This part turns the base joint of a machining robot. It stays still on the base while two pinions on the turret walk round it.

Datum is the top face of the slewing bearing's outer ring, which spans 700 to 790 mm in diameter. A centring lip, 699.96 mm across, stands 4 mm above it. The ring can be tapped and reamed to suit you.

Both pinions have 20 teeth of module 5 at 20°, on centres 475 mm from the axis. Their teeth run from 1 mm below the datum to 60 mm above it. The turret's wall is 442 mm from the axis, its roof at that wall 76 mm above the datum, and its hub reaches out to 338 mm.

The pinions together give 6.3 kNm continuously and 12.5 kNm at peak, and are driven against each other to remove play. The teeth run in grease. Forty are needed a year.

A centre distance of 475 mm with 50 mm pinions leaves a pitch radius of 425 mm, which is 170 teeth of module 5. The tips reach 430 mm, 12 mm inside the turret's wall.

The ring is flame-cut from 42CrMo4 plate, milled and hobbed, and its teeth are induction-hardened. Since the pinions are driven against each other, the flanks need no grinding. Bore and faces are ground, because they set how true the gear runs.

It is 59 mm wide, so the pinions overlap it by 1 mm at each end. At rated torque each mesh carries 6.3 / 0.425 / 2 = 7.4 kN, or about 560 MPa of contact stress.

The 700 mm bore centres on the bearing's lip. Twenty M12 screws on a 750 mm circle hold it, with heads sunk 13 mm. At about 60 kN each they grip 20 × 60 × 0.12 × 0.375 = 54 kNm by friction. Two 10 mm dowels fix its position.

The part in CadQuery (millimetres):

```python
"""Swivel gear."""

import math
import cadquery as cq

LEAD_IN = 0.8
PRESSURE_ANGLE = 20
MODULE, TEETH, WIDTH, BACKLASH = 5, 170, 59, 0.25
SWIVEL_GEAR_BORE = 700
BOLT_CIRCLE, BOLT_COUNT, BOLT_GRIP = 750, 20, 46
CLEARANCE, COUNTERBORE = 13.5, 20
DOWEL_D = 10
FIXTURE_CIRCLE, FIXTURE_D = 790, 9


def tooth_gaps(z0, z1):
    """The gaps that a 20 degree hob leaves; the first is centred on x."""
    m, radius, alpha = MODULE, MODULE * TEETH / 2, math.radians(PRESSURE_ANGLE)
    half, nose = math.pi * m / 4 + BACKLASH / 2, 0.2 * m

    def generated(across, depth, slope):
        along = depth * math.tan(slope)
        x, angle = radius - depth, (across - along) / radius
        return (x * math.cos(angle) - along * math.sin(angle),
                x * math.sin(angle) + along * math.cos(angle))

    corner = half - 1.25 * m * math.tan(alpha) - nose * math.tan(math.pi / 4 - alpha / 2)
    steep = math.pi / 2 - alpha
    root = [generated(corner + nose * math.sin(a), 1.25 * m - nose + nose * math.cos(a), a) for a in (0, 0.75 * steep, steep)]
    flank = [root[-1], *(generated(half - d * m * math.tan(alpha), d * m, steep) for d in (0.5, 0, -0.5, -1.1))]
    other_root = [(x, -y) for x, y in reversed(root)]
    other_flank = [(x, -y) for x, y in reversed(flank)]
    gap = (
        cq.Workplane("XY", origin=(0, 0, z0))
        .moveTo(*root[0])
        .threePointArc(root[1], root[2])
        .spline(flank[1:], includeCurrent=True)
        .lineTo(radius + 2 * m, 0)
        .lineTo(*other_flank[0])
        .spline(other_flank[1:], includeCurrent=True)
        .threePointArc(other_root[1], other_root[2])
        .close()
        .extrude(z1 - z0)
        .val()
    )
    return cq.Compound.makeCompound(
        [gap.rotate(cq.Vector(0, 0, 0), cq.Vector(0, 0, 1), 360 * k / TEETH) for k in range(TEETH)]
    )


gear = (
    cq.Workplane("XY")
    .circle(MODULE * (TEETH + 2) / 2)
    .circle(SWIVEL_GEAR_BORE / 2)
    .extrude(WIDTH)
    .faces("<Z")
    .edges(cq.selectors.RadiusNthSelector(0))
    .chamfer(LEAD_IN)
)

# Fixture holes, counterbored screw holes and dowel holes
gear = (
    gear.faces(">Z").workplane(origin=(0, 0, WIDTH))
    .polarArray(FIXTURE_CIRCLE / 2, 18, 360, 5)
    .hole(FIXTURE_D)
    .faces(">Z").workplane(origin=(0, 0, WIDTH))
    .polarArray(BOLT_CIRCLE / 2, 9, 360, BOLT_COUNT)
    .cboreHole(CLEARANCE, COUNTERBORE, WIDTH - BOLT_GRIP)
    .faces(">Z").workplane(origin=(0, 0, WIDTH))
    .pushPoints([(BOLT_CIRCLE / 2, 0), (-BOLT_CIRCLE / 2, 0)])
    .hole(DOWEL_D)
)

result = gear.cut(tooth_gaps(-1, WIDTH + 1), clean=False)
```
